This piece links a track idler's axle bolt to the threaded rod that sets the track's tension. One works on each outer face of the beam that carries the idler.

Measure from the axle's centre, on the beam's face. The M12 axle bolt passes square through a slot there; its flanged head is 26.6 mm across and needs a socket. The rod is M10 and 110 mm long. It runs parallel to the face, 17 mm off it, through a 6 mm lug whose middle is 98 mm away. In use the axle moves up to 7 mm away from the lug and 50 mm towards it, and a nut 8.4 mm thick works on the axle's side of the lug.

With the bolt slack, the rod pushes with 500 N. Once tight, the bolt holds the track's pull by friction. Keep within 35 mm of the face. Mud and water get everywhere. 4,800 a year.

The rod's line is 17 mm off the beam, so the part must turn a push along the wall into a push on the bolt. An angle does that with one bend. It is laser cut from 4 mm mild steel S235, to which the rod can be welded.

The base lies under the bolt's head with a 13.5 mm hole and runs 16 mm past its centre, so the flange is fully supported. The upright stands 24 to 28 mm from the hole's centre. That leaves room for a socket, and with the axle 50 mm in there are still 17 mm to the lug for the 8.4 mm nut.

The upright is 27 mm high, 10 mm beyond the rod's axis, so the weld can go right round.

The push acts 15 mm from the middle of the base. With 28 mm of width, 500 × 15 / 75 mm³ = 100 MPa beside the bolt's head. Even if the whole moment reached the hole, the 14.5 mm left there would see 194 MPa, still under the yield point of 235.

The shape is symmetrical about the rod, so one part fits both walls and both ends of the beam.

The part in CadQuery (millimetres):

```python
"""Tension bracket. Lies on the beam under the axle bolt; the stud is welded to its flange."""

import cadquery as cq

CLEAR = {4: 4.5, 5: 5.5, 6: 6.6, 8: 9, 10: 11, 12: 13.5}  # clearance holes
PLATE = 4
STUD_OUT = 17
BRACKET_REACH = 28
BRACKET_H = 28

inside = PLATE  # inside bend radius
outside = inside + PLATE

bracket = (
    cq.Workplane("XY")
    .moveTo(-16, 0)
    .lineTo(BRACKET_REACH - outside, 0)
    .tangentArcPoint((outside, outside))
    .lineTo(BRACKET_REACH, STUD_OUT + 10)
    .lineTo(BRACKET_REACH - PLATE, STUD_OUT + 10)
    .lineTo(BRACKET_REACH - PLATE, outside)
    .tangentArcPoint((-inside, -inside))
    .lineTo(-16, PLATE)
    .close()
    .extrude(BRACKET_H / 2, both=True)
)
bracket = bracket.cut(cq.Workplane("XZ").circle(CLEAR[12] / 2).extrude(-PLATE))

result = bracket
```
